The middle housing of a servo motor holds the stator between a front flange and a rear bracket; 60,000 a year. Datum: front face z = 0, motor axis; x right seen from behind, y up.

- End joints at z = 0 and 64.5. Spigots 3 mm long with O-rings, for bores of 53 (front) and 57 (rear).
- Steel core 54.09 across, z 10.9 to 56.4, stopped at its front; 52 mm insulators beyond. Tight at 100 °C.
- Core pin 2 × 8 at (−10.5, −25.3), z 50 to 58.
- Through screws M3, 1.3 kN each, at (16.5, 26.5) and every 90°.
- Dowels 2.5 at (−26.5, −16.5), 4 mm into each end.
- Screw tips M2.5 enter the rear 0.8 mm at ±(−16.5, 26.5).
- M5 heads, 8.5 across, pass at (±24.75, ±24.75).
- Socket on y = 30, centre x −7.7, z 54; rim 14.2 × 12.6. Leads enter under its rear half. M3 earth screw at x −11.8, z 50.7, on bare metal, lug seat at y 28.5.
- Peak torque 4.8 N m.

The outline is the same from end to end, so 6063-T6 is extruded, sawn to 64.5 mm, bored and milled. No draft eats into the wall, which is 3 mm at the flats round the core.

Corner channels with walls at 20 mm and R5 roots clear the M5 heads by about 0.4 mm. The lobes beside them carry the 3.4 mm screw holes, with 1.8 mm of metal to each outer face.

The bore is 54 mm, 0.09 mm under the core, so the frame is shrunk on hot. It steps down to 53 mm at z = 10.9, which stops the core and clears the insulator. The rear counterbore of 57 mm is 3.2 mm deep. It leaves 1.5 mm at the flats and about 1 mm beside the screw holes.

The pin's hole opens into the bore, so that the pin engages the core. The socket's window is 14.4 × 12.8 mm: its rear half goes through for the leads, and its front half stops 1.5 mm down as the earth lug's ledge.

CAD program (CadQuery, mm):

```python
"""Frame."""

from math import cos, radians, sin
import cadquery as cq

SIZE = 60
HALF = SIZE / 2
LEDGE = 20  # axis to the walls of the four corner channels
CHANNEL_R, EDGE_R = 5, 2
FRAME_AT = 8.5
BRACKET_AT = 73
FRAME_L = BRACKET_AT - FRAME_AT
FRONT_BORE, STATOR_D, REAR_BORE = 53, 54, 57
SPIGOT_L = 3
REAR_BORE_L = SPIGOT_L + 0.2
WHEEL_A, WHEEL_B = 16.5, 26.5
TIE_HOLES = [(WHEEL_A, WHEEL_B), (-WHEEL_B, WHEEL_A), (-WHEEL_A, -WHEEL_B), (WHEEL_B, -WHEEL_A)]
COVER_HOLES, COVER_CORES = ([(-x, y) for x, y in TIE_HOLES[k::2]] for k in (0, 1))
TIE_CLEAR = 3.4
COVER_CLEAR = 2.9
TIP_ROOM = 1.8
DOWEL_SPOT = COVER_CORES[1]
DOWEL_L = 8
DOWEL_SLIP = 2.6
DOWEL_CSK = 3.1
CLOCK_PIN_R = 27.4
CLOCK_PIN_AT = 58.5
CLOCK_HOLE = 2.05
CLOCK_TOOTH = 8
SLOTS = 12
STACK_AT = 19.4
STATOR_CLOCK = 7.5
POWER_X, POWER_AT = 7.7, 62.5
WINDOW_L = 14.4
WINDOW_W = 12.8
WINDOW_R = 3.1
LEDGE_R = 1.6
EARTH_SPOT = (4.1, -3.3)
EARTH_DEPTH = 1.5
EARTH_M = 3


def turn(point, angle):
    c, s = cos(radians(angle)), sin(radians(angle))
    return (point[0] * c - point[1] * s, point[0] * s + point[1] * c)


def section(length):
    """The square with its four corner channels."""
    return (
        cq.Workplane("XY")
        .rect(SIZE, 2 * LEDGE)
        .extrude(length)
        .union(cq.Workplane("XY").rect(2 * LEDGE, SIZE).extrude(length))
        .edges("|Z")
        .edges(cq.selectors.BoxSelector((-LEDGE - 1, -LEDGE - 1, -1), (LEDGE + 1, LEDGE + 1, length + 1)))
        .fillet(CHANNEL_R)
        .edges("|Z and (<X or >X or <Y or >Y)")
        .fillet(EDGE_R)
    )


FRAME_BORE = [(REAR_BORE / 2 + 0.3, FRAME_L), (REAR_BORE / 2, FRAME_L - 0.6), (REAR_BORE / 2, FRAME_L - REAR_BORE_L),
              (STATOR_D / 2 + 0.3, FRAME_L - REAR_BORE_L), (STATOR_D / 2, FRAME_L - REAR_BORE_L - 0.4), (STATOR_D / 2, STACK_AT - FRAME_AT),
              (FRONT_BORE / 2, STACK_AT - FRAME_AT), (FRONT_BORE / 2, 0.6), (FRONT_BORE / 2 + 0.3, 0)]
TOP_FACE = cq.Plane((-POWER_X, HALF, POWER_AT - FRAME_AT), xDir=(-1, 0, 0), normal=(0, 1, 0))  # the power socket's seat on the frame
TEETH = [k * 360 / SLOTS for k in range(SLOTS)]
CLOCK_SPOT = turn((CLOCK_PIN_R, 0), STATOR_CLOCK + TEETH[CLOCK_TOOTH])
DOWEL_ROOM = DOWEL_L / 2 + 0.6


def window_opening(depth):
    """The rear half of the window, which goes through to the stator."""
    return (
        cq.Workplane(TOP_FACE)
        .center(0, WINDOW_W / 4)
        .rect(WINDOW_L, WINDOW_W / 2)
        .extrude(-depth)
        .edges("|Y and <Z")
        .fillet(LEDGE_R)
        .edges("|Y and >Z")
        .fillet(WINDOW_R)
    )


def make_frame():
    bore = (
        cq.Workplane("XZ")
        .polyline([(0, FRAME_L), *FRAME_BORE, (0, 0)])
        .close()
        .revolve(360, (0, 0), (0, 1))
    )
    frame = (
        section(FRAME_L)
        .cut(bore)
        .faces(">Z")
        .workplane(origin=(0, 0, 0))
        .pushPoints(TIE_HOLES)
        .hole(TIE_CLEAR)
        .pushPoints(COVER_HOLES)
        .hole(COVER_CLEAR, TIP_ROOM)  # room for the cover screws' tips
    )
    # window for the leads, with a ledge for the earth lug
    recess = cq.Workplane(TOP_FACE).rect(WINDOW_L, WINDOW_W).extrude(-EARTH_DEPTH).edges("|Y").fillet(WINDOW_R)
    earth_hole = cq.Workplane(TOP_FACE).pushPoints([EARTH_SPOT]).circle(EARTH_M / 2).extrude(-9)
    frame = frame.cut(recess).cut(window_opening(9)).cut(earth_hole)
    # a dowel hole in each end, and the seat of the stator's pin, which opens into the bore
    x, y = DOWEL_SPOT
    return (
        frame.faces("<Z")
        .workplane(origin=(0, 0, 0))
        .pushPoints([(x, -y)])
        .cskHole(DOWEL_SLIP, DOWEL_CSK, 90, DOWEL_ROOM)
        .faces(">Z")
        .workplane(origin=(0, 0, 0))
        .pushPoints([(x, y)])
        .cskHole(DOWEL_SLIP, DOWEL_CSK, 90, DOWEL_ROOM)
        .pushPoints([CLOCK_SPOT])
        .hole(CLOCK_HOLE, BRACKET_AT - CLOCK_PIN_AT)
    )


result = make_frame()
```
